Welding current of up to 500 A flows through a steel faceplate under a table. Twelve M12 screws hold the faceplate on a gear reducer, and none of that current may reach them. Bushes insulate them below; you design what covers each head.

Every screw sits in a well 30 mm across. On the well's floor lies the bush's insulating collar, 29 mm across. Measured from the top of that collar:
- a washer, 24 mm across and 2.5 mm thick;
- the screw's head on it, 18 mm across, up to 14.5 mm;
- the table's underside at 25 mm, which roofs the well, though eight of the wells have a 16 mm hole of the table over them.

Nothing pulls on the cover, but it must not rattle out of place or let grinding dust bridge the gap. The steel around it gets warm. We need 1,800 a year.

Kept in its well by the table, the cap needs no fastening; it only has to fill the space and insulate. Phenolic laminate does that and stands the warmth. The cap is turned and drilled from rod.

It is 29.8 mm across, so it drops into the 30 mm well with little room to move or for dust. At 24.5 mm high it stops 0.5 mm under the table, which therefore still bears on the faceplate and not on the caps.

A blind 25 mm bore, 15.5 mm deep, clears the 24 mm washer and leaves 1 mm over the screw's head. The 2.4 mm wall stands on the bush's collar, so laminate surrounds the screw from floor to roof. At least 4.5 mm of solid material remains over the drill's point. Both outer edges are broken by 0.5 mm, so that it slides in.

The model, in CadQuery:

```python
"""Screw cap."""

import cadquery as cq

SCREW_CAP = (29.8, 24.5, 25, 15.5)

across, high, bore, deep = SCREW_CAP

# the bush, with both outer edges broken
piece = cq.Workplane("XY").circle(across / 2).extrude(high).edges("%CIRCLE").chamfer(0.5)

# the bore, with its conical end
drilled = (
    cq.Workplane("XZ")
    .polyline([(0, 0), (bore / 2, 0), (bore / 2, deep), (0, deep + 0.18 * bore)])
    .close()
    .revolve(360, (0, 0), (0, 1))
)

result = piece.cut(drilled)
```
